Housing and hand grip of a hot air blower, suction side. z runs along its axis from the joint with the heater's cone toward the tail.

- The cone's mouth is 85 mm across.
- Inside: a fan carrier disc, 78.6 mm across, whose back face at z = 19.5 must be held and sealed. Behind it a 28 mm motor reaches z = 87.
- Four 3.5 mm tapping screws come through cone and carrier on a 36 mm radius, at 45 degrees to the cradle's direction, and end at z = 28.
- An intake cap plugs the tail at z = 128, held by one small screw.
- Cradle: a flat face 43 mm from the axis, with slots for four M5 screws at 11.5 mm either side, z = 49.5 and 72.5, and a 4.1 mm wide cross groove at z = 35. The blower, 1.5 kg, hangs on it and must slide 2 mm each way.
- Flame-retardant, electrically insulating. 1,000 a year.

A grip that insulates, holds a fan and has a mounting foot is one moulding: PA6-GF30 V0, with 2.5 mm walls.

The inside only narrows toward the tail, from 80 mm at the mouth to 50 mm, so one long core leaves through the mouth. Even the grip's bore closes from 52.4 to 50 mm over 67 mm, as draft. The outside parts along the axis, and the foot draws with one half.

A ledge at z = 19.5 seats the carrier's rim and parts pressure from suction. Four bosses behind it are cored 2.7 mm for the tapping screws.

The foot is 34 × 58 mm and is cored out round four bosses, so that it doesn't sink. These take brass M5 inserts, because the cradle's screws are loosened to set the nozzle. A tongue 4 mm wide and 2 mm high keeps the blower square in the groove while it slides.

CAD program (CadQuery, mm):

```python
"""Blower shell."""

import math
import cadquery as cq

BULGE_R = 42.5
SHOULDER_Z = 32
HANDLE_R = 27.5
SHELL_L = 128
SHELL_WALL = 2.5
CRADLE_Y = 43
CORNERS = (45, 135, 225, 315)
LEDGE_R = 38.4
FOOT_Z, FOOT_SIZE = 49, (34, 58)
TONGUE_Z = 35
TONGUE = (32, 4)
TONGUE_H = 2
CARRIER_Z = 17
CRADLE_SCREWS = [(x, z) for z in (49.5, 72.5) for x in (-11.5, 11.5)]


def front(y, z=0):
    """Workplane at y, with x and z as its coordinates; it faces -y, away from the cradle."""
    return cq.Workplane("XZ", origin=(0, y, z))


def level(z):
    return cq.Workplane("XY", origin=(0, 0, z))


def rounded(width, height, radius):
    return cq.Sketch().rect(width, height).vertices().fillet(radius)


def shell_body(wall):
    """The shell's solid form, with its outside moved in by the wall."""
    belly, waist = (BULGE_R - 0.8 - wall, SHOULDER_Z - wall / 3), (HANDLE_R + 1.2 - wall, 62 - wall / 3)
    return (
        cq.Workplane("XZ")
        .moveTo(0, 0)
        .lineTo(BULGE_R - wall, 0)
        .lineTo(*belly)
        .bezier([belly, (belly[0] - 4, belly[1] + 10), (waist[0] + 0.3, waist[1] - 18), waist])
        .lineTo(HANDLE_R - wall, SHELL_L)
        .lineTo(0, SHELL_L)
        .close()
        .revolve(360, (0, 0, 0), (0, 1, 0))
    )


def shell_room():
    """The shell's inside, as its long core forms it."""
    ledge = CARRIER_Z + SHELL_WALL
    posts = level(ledge).polarArray(39, CORNERS[0], 360, 4).slot2D(6 + 7, 7).extrude(30, taper=-0.75)
    # the motor carrier's rim closes on this ledge
    rim = (
        cq.Workplane("XZ")
        .polyline([(LEDGE_R, ledge), (BULGE_R, ledge), (BULGE_R, ledge + 30), (LEDGE_R - 0.5, ledge + 30)])
        .close()
        .revolve(360, (0, 0, 0), (0, 1, 0))
    )
    # the screw holes' pins have their size halfway, and taper upwards
    pins = (
        level(18)
        .polarArray(36, CORNERS[0], 360, 4)
        .circle(2.7 / 2 + 9 * math.tan(math.radians(0.6)))
        .extrude(18, taper=0.6)
    )
    return shell_body(SHELL_WALL).cut(posts).cut(rim).union(pins)


# the foot is cored round the inserts' bosses
bosses = front(CRADLE_Y).pushPoints(CRADLE_SCREWS).circle(5.4).extrude(20, taper=-0.75)
tongue_web = front(CRADLE_Y, TONGUE_Z).rect(FOOT_SIZE[0], TONGUE[1]).extrude(20, taper=-0.75)
rib = front(CRADLE_Y, FOOT_Z).rect(1.6, FOOT_SIZE[1] + 4).extrude(20, taper=-0.75)
pockets = (
    front(CRADLE_Y, FOOT_Z)
    .placeSketch(rounded(FOOT_SIZE[0] - 4, FOOT_SIZE[1] - 4, 2))
    .extrude(20, taper=0.75)
    .cut(bosses)
    .cut(tongue_web)
    .cut(rib)
    .cut(shell_body(0))
)

bores = (
    front(CRADLE_Y)
    .pushPoints(CRADLE_SCREWS)
    .circle(2.5)
    .extrude(22, taper=math.degrees(math.atan((2.5 - 2.2) / 22)))
    .union(front(CRADLE_Y).pushPoints(CRADLE_SCREWS).circle(6 / 2).extrude(8.5))
    .cut(shell_body(0))
)

foot = front(CRADLE_Y, FOOT_Z).placeSketch(rounded(*FOOT_SIZE, 4)).extrude(24, taper=-1)
foot_root = cq.selectors.BoxSelector(
    (-20, 10, SHOULDER_Z - 1), (20, CRADLE_Y - 1, SHELL_L), boundingbox=True
)
tongue = front(CRADLE_Y, TONGUE_Z).slot2D(*TONGUE).extrude(-TONGUE_H)
intake_hole = front(HANDLE_R + 0.15, SHELL_L - 4.5).circle(3.2 / 2).extrude(4)

shell = (
    shell_body(0)
    .edges(">Z")
    .chamfer(1.5)
    .union(foot)
    .edges(foot_root)
    .fillet(SHELL_WALL / 2)  # the foot's root
    .cut(shell_room())
    .cut(pockets)
    .cut(bores)
    .union(tongue)
    .cut(intake_hole)
)

result = shell
```
